If the carriage overruns its upper limit, a plunger on a polyurethane spring takes the blow. The lug under that spring is yours. It belongs to a welded tray that slides on a column.

From the column's middle, x to the right and y to the rear: the tray's side wall has its face at x = -110. The guide sleeve's rear face is at y = 52, and reaches from x = -110 to -60. The column's own rear face is at y = 50, and reaches from x = -50 to 50. The plunger's axis is vertical at x = -33, y = 73. Its shank is 12.8 mm and must be guided; the spring round it is 32 mm in diameter and stands on the lug. Stay left of x = -12, where a chain passes. The blow is 2.6 kN downward, rarely. Make 200 a year.

The plunger stands out in the open, 77 mm from one wall and 21 mm from the other, so the lug fills the corner and is welded to both. It is S235 flat bar, 96 x 50 x 12, sawn and drilled once.

The thickness comes from the case where the side wall carries alone: 2,600 N x 77 mm on a section of 50 x 12 gives 167 MPa, still under the steel's 235. With the sleeve's weld helping, the lever shrinks to 27 mm and the stress to about 59 MPa.

The hole is 13 mm, 0.2 over the shank, and its 12 mm length keeps the plunger upright. The 50 mm width leaves steel all round the spring's foot. The end stops at x = -14, short of the chain, and the front edge passes the column with a gap of 2 mm. It is painted with the tray, with the hole plugged: a coat of 0.08 mm on the hole's wall would take 0.16 of the plunger's 0.2 mm play.

The part in FreeCAD (millimetres):

```python
"""Stop lug. It is welded into the corner between the tray's side and the sleeve, and guides the plunger.

The origin is on the plunger's axis, at the lug's top face; x is to the right, y to the rear and z up.
"""

import FreeCAD as App
import Part
from FreeCAD import Vector

DOWN = Vector(0, 0, -1)
TRAY_W = 280
SIDE_W = 30
BAY_W = TRAY_W - 2 * SIDE_W
SLEEVE_D = 104
STOP_X, STOP_Y, STOP_W, STOP_T = -33, 73, 50, 12  # the plunger's axis from the column's middle; the lug's width and thickness
PLUNGER_D = 13
PLUNGER_HEAD = 38

p = Part.makeBox(BAY_W / 2 + STOP_X + PLUNGER_HEAD / 2, STOP_W, STOP_T,
                 Vector(-BAY_W / 2 - STOP_X, SLEEVE_D / 2 - STOP_Y, -STOP_T))
p = p.cut(Part.makeCylinder(PLUNGER_D / 2, STOP_T, Vector(0, 0, 0), DOWN))

result = p
Part.show(result)
```
